A toothed pulley on a tailstock is kept from sliding out only by the bond in its bearing. If that lets go, the pulley must not walk off its seat. Design a catch for it.

Measure from the tailstock's face and the pulley's axis. The pulley is 46.6 mm in diameter, its outer end is 24 mm from the face, and it turns at 600 rpm. A tapped M5 hole waits in the face, 31 mm above the axis.

Space is tight round that hole. The belt's teeth pass 18 mm to either side. An idler with 35 mm flanges turns 33 mm higher, from 7 to 25 mm off the face. It sits on an eccentric, which swings it up to 3.5 mm up or down from there as the belt is tightened. A guard closes everything in at 31 mm, screw heads included.

Expect 20 N of push, only when something has failed. Sixty a year.

The catch is a mushroom: a stem that stands beside the pulley, and a head that overlaps its end.

The stem is 24.5 mm long, so the head hangs 0.5 mm clear of the pulley and touches nothing in normal running. At 12 mm diameter it passes the pulley's teeth with 1.7 mm to spare.

The head is 30 mm across. It reaches down to 16 mm from the pulley's axis and overlaps the end face by about 7 mm. Upward it clears the idler's flange by about half a millimetre, so it can't grow. Tighten the belt by swinging the idler upward, which only adds room. Swung down, its flange would strike the head. At 3 mm thick it ends at 27.5 mm, and an M5 button head still fits under the guard. The bore is 5.5 mm.

If the pulley does creep out, it rubs at about 1.3 m/s. Acetal doesn't score the pulley, but it stands that dry only for a short while: 20 N on about 100 mm² is 0.2 MPa, and 0.2 x 1.3 = 0.26 MPa m/s is over twice the 0.1 or so that plain acetal bears for long. So stop the machine as soon as the pulley is heard to rub, bond it afresh and fit a new catch if the head is worn. It is turned from rod. A moulding tool would never pay at this number.

CAD program (OpenSCAD, mm):

```openscad
// Pulley keeper. The origin is on the tailstock's face at the M5 hole, 31 mm above the pulley's axis; z points out of the face.

$fn = 96;

RING_EDGE = 0.3;

stem_d = 12;
stem_length = 24.5;
ring_d = 30;
ring_length = 3;
bore_d = 5.5;

length = stem_length + ring_length;
eps = 0.01;

// A cylinder with both ends chamfered.
module chamfered_cylinder(d, h, edge) {
    rotate_extrude()
        polygon([
            [0, 0], [d / 2 - edge, 0], [d / 2, edge],
            [d / 2, h - edge], [d / 2 - edge, h], [0, h]
        ]);
}

// A through bore with both mouths chamfered.
module bore(d, h, edge) {
    rotate_extrude()
        polygon([
            [0, -eps], [d / 2 + edge + eps, -eps], [d / 2, edge],
            [d / 2, h - edge], [d / 2 + edge + eps, h + eps], [0, h + eps]
        ]);
}

difference() {
    union() {
        // The stem runs on into the ring.
        chamfered_cylinder(stem_d, stem_length + ring_length / 2, RING_EDGE);
        translate([0, 0, stem_length])
            chamfered_cylinder(ring_d, ring_length, RING_EDGE);
    }
    bore(bore_d, length, RING_EDGE);
}
```
